A vertical ball screw hangs in a pair of sealed angular-contact bearings, 15 × 35 mm, in an aluminium block. Their outer rings must be clamped down whatever their width within tolerance, so they stand 0.7 mm proud of the block. Please design the piece that clamps them.

From the screw's axis, the block takes M4 screws at ±16 mm both ways. Its front face is at 22 mm, and a moving plate passes at 25 mm. From the rings' top face upward, a locknut turns with the screw. It is 27 mm across its corners and 14 mm high. A coupling 40 mm across begins at 18 mm.

The screw can push the bearings upward with 2,500 N. The inner rings and the nut must stay free. One per machine, 60 a year, in dusty air.

Only the outer rings may be touched, so the cap is a flat plate with a 30 mm bore. It bears on a 2.5 mm band of the 35 mm ring and clears the turning locknut by 1.5 mm all round. Being flat, it rests on the proud rings and never on the block, which is what makes the clamping certain.

Four M4 screws at about 1 N m give some 1,250 N each, 5 kN together, twice the 2,500 N thrust. Each corner then bends as a short arm: 1,250 N × 5.1 mm over a section 27 mm wide and 5 mm thick is about 57 N/mm². The plate is weakest across its middle, where the bore leaves two strips 7 mm wide. There the two screws on one side, 2,500 N together, pull 3.6 to 4.9 mm outside the ring's reaction, depending on how evenly the ring bears: about 155 to 210 N/mm². S235 yields at 235, so the cap holds at 1 N m with little to spare, and the 3 N m usual for an M4 screw would bend it.

The outline is 44 mm square, flush with the block's front and 3 mm from the moving plate. The screw heads end 9 mm up, half way to the coupling. It is laser-cut, drilled in a jig and zinc plated.

The model, in FreeCAD:

```python
"""Bearing cap."""

import FreeCAD as App
import Part
from FreeCAD import Vector

UP = Vector(0, 0, 1)
CLEAR = {3: 3.4, 4: 4.5, 5: 5.5, 6: 6.6, 8: 9, 10: 11}  # ISO 273, medium


def grid(xs, ys, zs):
    """Every point with these coordinates; a single number stands for a list of one."""
    xs, ys, zs = (v if isinstance(v, (list, tuple)) else [v] for v in (xs, ys, zs))
    return [Vector(x, y, z) for x in xs for y in ys for z in zs]


def both(value, middle=0):
    return [middle - value, middle + value]


FIXED_BEARING = (15, 35, 11)
BEARING_CAP_T, BEARING_CAP_SCREWS = 5, grid(both(16), both(16), 0)  # tightened crosswise to 1 N m


def rods(points, way, d, length):
    return [Part.makeCylinder(d / 2, length, p, way) for p in points]


cap = Part.makeBox(44, 44, BEARING_CAP_T, Vector(-22, -22, 0))
corners = [e for e in cap.Edges if abs(e.CenterOfMass.z - BEARING_CAP_T / 2) < 1e-6]
cap = cap.makeFillet(4, corners)
cap = cap.cut(rods([Vector(0, 0, 0)], UP, FIXED_BEARING[1] - 5, BEARING_CAP_T))
cap = cap.cut(rods(BEARING_CAP_SCREWS, UP, CLEAR[4], BEARING_CAP_T))

result = cap
Part.show(result)
```
